A keystone jack hooks one edge of its panel opening with a fixed lug; this piece must snap over the opposite edge and let go under a finger at no more than 30 N. Measure x back from the jack's face and y up from its centre. The panel is 1.5 mm plate lying between x 7.3 and 8.9, and its edge is at y 11.25.

The jack's metal top is at y 8.05. Toward its rear are two ears 9.2 mm apart, with grooves 0.85 mm high and 10.8 mm across, open at x 15.3 and closed at x 13.3. A housing fitted afterwards has its front at x 18.1 and can trap the piece. Service is indoors at -10 to 60 °C, mounted for years. 500,000 a year are needed.

It has to bend often and stay slightly bent for years, so I mould it in acetal. The whole side profile is free of undercuts, and the mould parts across the width.

A foot with wings slides into the grooves, and its heel runs back to x 17.9, where the housing traps it. From the rear the arm turns forward, 0.9 mm thick. Its nose starts at y 9.9 to 10.3, under the panel's edge, and a ramp of about 35° pushes the arm down as the jack is rocked in.

The lip must drop from y 12.3 to 11.25, or 1.05 mm at 7.8 mm from the root. That strains the arm 3 x 0.9 x 1.05 / (2 x 7.8²) = 2.3% and takes about 10 N. Once home, the edge rests on a seat at y 11.6, so the arm stays bent by only 0.35 mm, which limits creep. The root's corners are rounded. The one where the upright's rear face meets the heel, at x 15.9 and y 8.85, lies on the side that stretches when the arm is pressed; left sharp, it could crack there, so it has a radius of 0.35 mm.

The part in OpenSCAD (millimetres):

```openscad
// Panel latch.

$fn = 96;

DRAFT = 0.6;
PLAY = 0.1;
FACE_H = 16.1;
BODY_L = 15.3;
DECK = FACE_H / 2;
LUG_BACK = 7.3;
SHOULDER_X = 8.9;
LATCH_W = 9.0;
LATCH_T = 0.9;
LATCH_TIP = 4.0;
LATCH_ROOT_X = 15.9;
LATCH_ROOT_Y = 10.6;
NOSE_Y = 9.9;
NOSE_T = 0.4;
NOSE_KNEE = 6.4;
PANEL_Y = 11.6;
LIP_X = LUG_BACK - PLAY;
LIP_Y = 12.3;  // the opening's edge, at 11.25, presses it down
FOOT_X = 13.3;
FOOT_T = 0.8;
WING_W = 10.6;
WALL = 1.1;
PLATE_X = 19.2;

foot_top = DECK + FOOT_T;
bend = LATCH_ROOT_X - LATCH_T;
heel = PLATE_X - WALL - 2 * PLAY;
seat_end = SHOULDER_X + 0.2;

// x, y, fillet radius; counterclockwise
points = [
    [FOOT_X, DECK, 0],
    [heel, DECK, 0],
    [heel, foot_top, 0],
    // behind the upright, where the root stretches when the arm is pressed
    [LATCH_ROOT_X, foot_top, 0.35],
    [LATCH_ROOT_X, LATCH_ROOT_Y, 1.3],
    [seat_end, PANEL_Y, 0],
    [LIP_X, PANEL_Y, 0],
    [LIP_X, LIP_Y, 0],
    [LIP_X - 0.3, LIP_Y, 0],
    [LATCH_TIP, NOSE_Y + NOSE_T, 0],
    [LATCH_TIP, NOSE_Y, 0],
    [LATCH_TIP + LATCH_T, NOSE_Y, 0],
    [NOSE_KNEE, PANEL_Y - LATCH_T, 0],
    [seat_end, PANEL_Y - LATCH_T, 0],
    [bend, LATCH_ROOT_Y - LATCH_T + 0.1, 0.35],
    [bend, foot_top, 0.35],
    [FOOT_X, foot_top, 0]
];

function xy(i) = let (p = points[(i + len(points)) % len(points)]) [p[0], p[1]];
function unit(v) = v / norm(v);

// outline of corner i with the walls moved inwards by inset;
// inner corners open into an arc, sharp outer corners stay sharp
function corner(i, inset) =
    let (
        p = xy(i),
        r = points[i][2],
        u = unit(p - xy(i - 1)),
        v = unit(xy(i + 1) - p),
        turn = atan2(cross(u, v), u * v),
        side = sign(turn),
        miter = [-u[1] - v[1], u[0] + v[0]] / (1 + u * v),
        centre = p + side * r * miter,
        start = atan2(u[1], u[0]),
        steps = ceil(abs(turn) * $fn / 360)
    )
    r == 0 && side > 0
        ? [p + inset * miter]
        : [for (k = [0 : steps])
            let (a = start + turn * k / steps)
            centre + (inset - side * r) * [-sin(a), cos(a)]];

function profile(inset) =
    [for (i = [0 : len(points) - 1]) each corner(i, inset)];

// full size at mid-width, drafted towards both sides
module arm() {
    h = LATCH_W / 2;
    inset = h * tan(DRAFT);
    middle = profile(0);
    end = profile(inset);
    n = len(end);
    skin = concat(
        [for (p = end) [p[0], p[1], -h]],
        [for (p = middle) [p[0], p[1], 0]],
        [for (p = end) [p[0], p[1], h]]
    );
    walls = [
        for (ring = [0, n], i = [0 : n - 1])
            let (a = ring + i, b = ring + (i + 1) % n)
            each [
                if (skin[a + n] != skin[b + n]) [a, a + n, b + n],
                if (skin[a] != skin[b]) [a, b + n, b]
            ]
    ];
    polyhedron(
        points = skin,
        faces = concat(
            [[for (i = [0 : n - 1]) i]],
            walls,
            [[for (i = [n - 1 : -1 : 0]) 2 * n + i]]
        ),
        convexity = 6
    );
}

// wings that slide in the body's grooves
module wing() {
    translate([FOOT_X, DECK, LATCH_W / 2 - 0.2])
        cube([BODY_L - FOOT_X, FOOT_T, (WING_W - LATCH_W) / 2 + 0.2]);
}

module latch() {
    union() {
        arm();
        wing();
        mirror([0, 0, 1]) wing();
    }
}

latch();
```
